The nose carries a robot's rolling forearm in front of its aluminium elbow. Datum: roll axis and elbow face, x forward, in mm.

- The forearm's shaft runs in two taper roller bearings, back to back: 85 outside at x 1 to 18, and 90 outside at x 103 to 120.
- A 75 × 95 × 10 shaft seal ends at x 135. The forearm's flange turns from x 137 on.
- Behind the face lie a gear of 144 across and, centred 85.6 left and 27.8 below the axis, a gearbox. Its five M5 screws lie on a radius of 45.5 round that centre. They are tightened after the nose is on. The elbow's face is open over both: 150 across round the axis, 102 round the gearbox.
- Gears and bearings share oil, which must be filled and drained.
- The nose must find its place before the shaft touches a seal behind the gears.
- Bending: 900 N m in a hard stop. Runs up to 40 K warm.
- 800 a year.

A356 keeps weight off the elbow, and a sand casting round one core gives the flared shape: wide over the gears, narrow at the seal. The cups' middles are 99 mm apart, so 900 N m loads each with about 9 kN.

Aluminium grows more than steel. At 85 mm and 40 K the difference is 0.03 to 0.04 mm, so the cups need a press of at least 0.05 mm to stay tight. A cup may be 0.018 mm under its size, so the seats are bored to 84.91 to 84.93 and 89.91 to 89.93 mm; H7 on the drawn 84.95 and 89.95 would let the cups come loose. Their shoulders lie between the cups and face outward, which means one seat is bored from each end, the second located from the flange and its dowel holes.

Five M12 × 1.5 ports stand over the gearbox screws. They let a key through, and then serve as filler and drain. Two 8 mm ways carry oil to the bearings.

Eight M6 screws hold the flange, which is bedded in sealant to keep the oil in; the pull is about 4 × 900 / (6 × 0.167) = 3.6 kN each. Two dowels guide it on.

The model, in CadQuery:

```python
"""Nose. x counts from the elbow's pivot, 165 behind the elbow face; y is left and z up from the roll axis, here called axis 4."""

import math
import cadquery as cq

STOCK = 3  # on cast faces that are machined
LEAD_IN = 0.6
CUP_FIT = 0.05  # the least press that keeps a taper roller bearing's cup tight in aluminium 40 K warmer; the seats are drawn with it, but bored 0.07 to 0.09 under the cup's nominal size
CLEAR_6 = 6.6
FINE = 1.5  # pitch of the ports and their plugs
DOWEL_D, DOWEL_SHANK = 6, 8
MARK = (4, 1.5)  # width and depth of the notches that line up across an axis at its zero


def polar(radius, angle, at=(0, 0)):
    return at[0] + radius * math.cos(math.radians(angle)), at[1] + radius * math.sin(math.radians(angle))


MOTOR_4_ANGLE = -18  # round axis 4; the gearbox's screws stand clear of the wheel
REAR_BEARING = (60, 85, 17)
FRONT_BEARING = (65, 90, 17)
FRONT_SEAL = (75, 95, 10)
GEAR_MODULE, PINION_4_TEETH, WHEEL_4_TEETH = 2, 20, 70
WHEEL_4_WIDTH, WHEEL_4_HUB = 22, 7

ELBOW_FRONT = 165
MOTOR_4_AT = polar(GEAR_MODULE * (PINION_4_TEETH + WHEEL_4_TEETH) / 2, MOTOR_4_ANGLE)
GEAR_BARREL, GEAR_LOBE = 92, 65
NOSE_SCREWS = [polar(83.5, a) for a in (40, 90, 140, 190, 240, 285)] + [polar(58, MOTOR_4_ANGLE + a, MOTOR_4_AT) for a in (-42, 42)]
NOSE_DOWELS = [polar(83.5, a) for a in (65, 215)]  # they guide the forearm before its shaft meets the rear seal
NOSE_OIL_WAYS = [(0, 62), (0, -62)]  # through the web, to the room between the bearings
NOSE_SEAT, NOSE_FRONT = ELBOW_FRONT + 11, 300
NOSE_PORTS = [polar(45.5, MOTOR_4_ANGLE + a, MOTOR_4_AT) for a in (0, -58, 58, -104, 104)]
NOSE_PORT_SEAT = 183  # over the screws of gearbox 4; the highest is the filler, the lowest the drain
WHEEL_4_X, FRONT_BEARING_X = 137, 268
REAR_BEARING_X = WHEEL_4_X + WHEEL_4_WIDTH + WHEEL_4_HUB
REAR_SHOULDER = REAR_BEARING_X + REAR_BEARING[2]
REAR_WAIST, FRONT_WAIST, FRONT_SEAL_X = REAR_BEARING[1] - 8, FRONT_BEARING[1] - 8, NOSE_FRONT - FRONT_SEAL[2]


def turned(profile, at=(0, 0)):
    """Revolves corners (radius, x) about an axis along x; a third number rounds that corner."""
    corners = [p[:2] for p in profile]
    sketch = cq.Sketch().polygon(corners + corners[:1])
    for p in profile:
        if p[2:]:
            corner = cq.selectors.NearestToPointSelector((p[0], p[1], 0))
            sketch = sketch.vertices(corner).fillet(p[2]).reset()
    return cq.Workplane("YX", origin=(0, *at)).placeSketch(sketch).revolve(360, (0, 0), (0, 1))


def bores(points, d, start, end):
    """Round holes at places (y, z), between two heights x."""
    return cq.Workplane("YZ", origin=(start, 0, 0)).pushPoints(points).circle(d / 2).extrude(end - start)


def seat(d, floor, mouth):
    """A round seat with a lead-in at its mouth, which may face either way."""
    r, out = d / 2, math.copysign(1, mouth - floor)
    return turned([(0, floor), (r, floor), (r, mouth - out * LEAD_IN), (r + LEAD_IN + 0.2, mouth + out * 0.2), (0, mouth + out * 0.2)])


# the casting
back = ELBOW_FRONT - STOCK
barrel = turned([(0, back), (GEAR_BARREL + 1, back), (GEAR_BARREL, 179, 2), (84.5, 181, 2), (84, 200, 20), (62, 266, 50), (59, NOSE_FRONT + STOCK), (0, NOSE_FRONT + STOCK)])
lobe = turned([(0, back), (GEAR_LOBE + 1, back), (GEAR_LOBE, 180, 6), (30, 194, 20), (0, 195)], MOTOR_4_AT)
room = turned([(0, 135), (35, 135), (36, back), (36, 190), (51, 190, 3), (53, 178, 4), (72, 178, 4), (72, 190, 10), (48, 260, 4), (38, 260), (38, NOSE_FRONT), (37, 330), (0, 330)])
nose = barrel.union(lobe).cut(room)

# machined from the back
nose = (
    nose.cut(cq.Workplane("YZ", origin=(ELBOW_FRONT - 7, 30, 0)).rect(250, 200).extrude(7))
    .cut(bores([(0, 0)], REAR_WAIST, ELBOW_FRONT - 0.5, 191))
    .cut(seat(REAR_BEARING[1] - CUP_FIT, REAR_SHOULDER, ELBOW_FRONT))
    .cut(bores(NOSE_OIL_WAYS, 8, ELBOW_FRONT - 0.5, 179))
)
reamed = ELBOW_FRONT + DOWEL_SHANK
pilot = DOWEL_D / 2 - 0.1
for at in NOSE_DOWELS:
    nose = nose.cut(
        turned(
            [
                (0, ELBOW_FRONT - 0.5),
                (DOWEL_D / 2, ELBOW_FRONT - 0.5),
                (DOWEL_D / 2, reamed),
                (pilot, reamed),
                (pilot, reamed + 1),
                (0, reamed + 1 + pilot / math.tan(math.radians(70))),
            ],
            at,
        )
    )

# machined from the front
zero_mark = (
    cq.Workplane("YZ", origin=(NOSE_FRONT - MARK[1], 57, 0))
    .rect(12, MARK[0])
    .extrude(MARK[1] + 1)
    .edges("|X")
    .fillet(MARK[0] / 2 - 0.1)
)
nose = (
    nose.cut(cq.Workplane("YZ", origin=(NOSE_FRONT, 0, 0)).rect(122, 122).extrude(STOCK + 0.5))
    .cut(bores([(0, 0)], FRONT_WAIST, 259, NOSE_FRONT + 0.5))
    .cut(seat(FRONT_SEAL[1], FRONT_SEAL_X, NOSE_FRONT))
    .cut(seat(FRONT_BEARING[1] - CUP_FIT, FRONT_BEARING_X, FRONT_SEAL_X))
    .cut(zero_mark)
)

# fine threads under a spot face, for plugs
nose = (
    nose.cut(bores(NOSE_PORTS, 12 - FINE, ELBOW_FRONT - 1, NOSE_PORT_SEAT))
    .cut(bores(NOSE_PORTS, 12, ELBOW_FRONT + 2, NOSE_PORT_SEAT))
    .cut(bores(NOSE_PORTS, 21, NOSE_PORT_SEAT, 218.5))
)

# screws to the elbow
nose = (
    nose.cut(bores(NOSE_SCREWS, CLEAR_6, ELBOW_FRONT - 0.5, NOSE_SEAT))
    .cut(bores(NOSE_SCREWS, 11, NOSE_SEAT, 222.5))
)

result = nose
```
